Two of these cases move a prosthetic thumb: one turns it, one flexes it. Each holds a worm and wheel. Datum: the wheel's axis; "ahead" is away from the motor.

- Wheel: 15.6 mm across, 6.9 mm over its shoulders, with 11 mm sealed hubs on both sides.
- Driven fork: cheeks 13.3 mm apart astride the case.
- Worm: axis 10.7 mm below the wheel's, at right angles.
- Worm's bearings: 8 mm thrust bearing from 4.3 to 7.8 mm ahead, 5 mm bush on to 10.8; 9 mm thrust bearing from 5 to 9 mm behind, 9.5 mm bush on to 11.
- Gearmotor: M10 x 0.5 nose from 11 mm behind, then a 12 mm head. One motor has a 16 mm can from 25 mm behind.
- Seat: a flat face 2.5 mm above the wheel's axis, with M2.5 screws 15.5 and 23.5 mm behind and 2.5 mm dowels 19.5 mm behind, 4 mm to each side (dowels in the turning case only; the other lies in a pocket of the thumb).
- Loads: 490 N along the worm, 2.6 N m of twist on the seat.
- Greased for life, splashed outside; 24 a year.

Gear centres and bearing seats must stay true under 490 N, so the case is milled from solid 7075-T6 and anodised.

It is 13 mm wide, which leaves 0.15 mm to each cheek. The wheel goes in from one side, into a pocket closed by a pressed cap in a 16.6 mm seat. The worm's bore narrows step by step from the motor's end, so one set-up cuts it all. It ends blind behind a 1 mm wall, which needs no seal.

A foot reaches back to the seat. Its front screw stands over the motor's thread, so that hole is blind and stops 1.6 mm above the thread; the rear one is tapped through. The dowels' holes, 8 mm apart, take the twist as 325 N each and spare the screws.

The foot's toe is bevelled. The 16 mm can begins 2 mm before the foot ends and would otherwise cut 1.8 mm into it.

The part in CadQuery (millimetres):

```python
"""Thumb gearbox. The wheel's axis is Z; X points ahead and Y up, to the seat."""

import cadquery as cq

PRESS = 0.02  # interference of press fits
MODULE = 0.6
TEETH = 24
WORM_PITCH_D = 7
CENTRES = (MODULE * TEETH + WORM_PITCH_D) / 2
HUB_D = 11
HUB_LEAD_IN = 0.4
FRONT_BEARING, FRONT_BUSH, FRONT_SEAT = (3, 8, 3.5), (3, 5, 3), 4.3  # bearing F3-8M, 590 N at rest
REAR_BEARING, REAR_BUSH, REAR_SEAT = (4, 9, 4), (4, 9.5, 2), -5  # bearing F4-9M, 640 N at rest
FRONT_FLOOR = FRONT_SEAT + FRONT_BEARING[2]
REAR_FLOOR = REAR_SEAT - REAR_BEARING[2]
MOTOR_FACE = REAR_FLOOR - REAR_BUSH[2]
MOTOR_D = 10
BOX_HALF, BARREL_R, BOX_BACK, BOX_REAR, BOX_NOSE, BOX_EDGE = 6.5, 11, -16.9, -20, 12.3, 0.5
POCKET_D, POCKET_HALF, CAP_D, WORM_ROOM_D = 15.9, 3.5, 16.6, 8.6
RELIEF_D, RELIEF_END, THREAD_END = 4.7, 11.3, MOTOR_FACE - 0.9
DOWEL_D = 2.5
FOOT_FACE, FOOT_BACK, FOOT_REAR, FOOT_END = 2.5, -4.5, -16, -27
FOOT_SCREWS, FOOT_THREAD = (-15.5, -23.5), 5.8  # the second is tapped through
FOOT_TOE = (5, 3.6)  # its end is bevelled clear of the large motor
FOOT_DOWELS = [(-19.5, -4), (-19.5, 4)]
FOOT_DOWEL_DEPTH = 4.5

# corners of the case: x, y, radius
CORNERS = [
    (FOOT_END, FOOT_FACE, 1),
    (FOOT_END, FOOT_BACK + FOOT_TOE[1], 1),
    (FOOT_END + FOOT_TOE[0], FOOT_BACK, 3),
    (FOOT_REAR, FOOT_BACK, 1.6),
    (FOOT_REAR, BOX_BACK, 1),
    (8.6, BOX_BACK, 4),
    (BOX_NOSE, -13.8, 2.5),
    (BOX_NOSE, -7.5, 6),
]

WORM_BORE = [
    (MOTOR_D, THREAD_END),
    (REAR_BUSH[1], REAR_FLOOR),
    (REAR_BEARING[1] + 0.1, REAR_SEAT + 0.5),
    (WORM_ROOM_D, FRONT_SEAT - 0.3),
    (FRONT_BEARING[1] + 0.1, FRONT_FLOOR),
    (FRONT_BUSH[1], FRONT_FLOOR + FRONT_BUSH[2]),
    (RELIEF_D, RELIEF_END),
]


def foot_holes(points, d, depth):
    """Round holes down from the foot's face, at points (x, z)."""
    return cq.Workplane("XZ", origin=(0, FOOT_FACE, 0)).pushPoints(points).circle(d / 2).extrude(depth)


base = cq.Workplane("XY", origin=(0, 0, -BOX_HALF))
part = (
    base.polyline([(0, FOOT_FACE), *((x, y) for x, y, r in CORNERS), (BARREL_R - 0.2, 0)])
    .close()
    .extrude(2 * BOX_HALF)
)
for x, y, r in CORNERS:
    part = part.edges("|Z").edges(cq.selectors.NearestToPointSelector((x, y, 0))).fillet(r)

# the barrel's seam is turned down into the box
barrel = base.circle(BARREL_R).extrude(2 * BOX_HALF).rotate((0, 0, 0), (0, 0, 1), -90)
part = (
    part.union(barrel)
    .edges("|Z")
    .edges(cq.selectors.NearestToPointSelector((-BARREL_R, FOOT_FACE, 0)))
    .fillet(1.6)
)
part = part.faces("<Z or >Z").edges().chamfer(BOX_EDGE)

# wheel pocket, hub bore with a lead-in for the lower O-ring, and the cap's seat
part = part.cut(
    cq.Workplane("XZ")
    .polyline([
        (0, -10),
        (HUB_D / 2, -10),
        (HUB_D / 2, -POCKET_HALF - HUB_LEAD_IN),
        (HUB_D / 2 + HUB_LEAD_IN, -POCKET_HALF),
        (POCKET_D / 2, -POCKET_HALF),
        (POCKET_D / 2, POCKET_HALF),
        (CAP_D / 2, POCKET_HALF),
        (CAP_D / 2, 10),
        (0, 10),
    ])
    .close()
    .revolve(360, (0, 0), (0, 1))
)

# motor thread, seats of bushes and bearings, and the worm's room
for d, end in WORM_BORE:
    part = part.cut(
        cq.Workplane("YZ", origin=(BOX_REAR - 3, -CENTRES, 0)).circle(d / 2).extrude(end - BOX_REAR + 3)
    )

# screws and dowels of the foot
blind, through = ((x, 0) for x in FOOT_SCREWS)
part = (
    part.cut(foot_holes([blind], 2.5, FOOT_THREAD))
    .cut(foot_holes([blind], 2.05, FOOT_THREAD + 0.8))
    .cut(foot_holes([through], 2.5, FOOT_FACE - FOOT_BACK + 1))
    .cut(foot_holes(FOOT_DOWELS, DOWEL_D - PRESS, FOOT_DOWEL_DEPTH + 0.5))
    .cut(foot_holes(FOOT_DOWELS, DOWEL_D - 0.2, FOOT_DOWEL_DEPTH + 1.1))
)

result = part
```
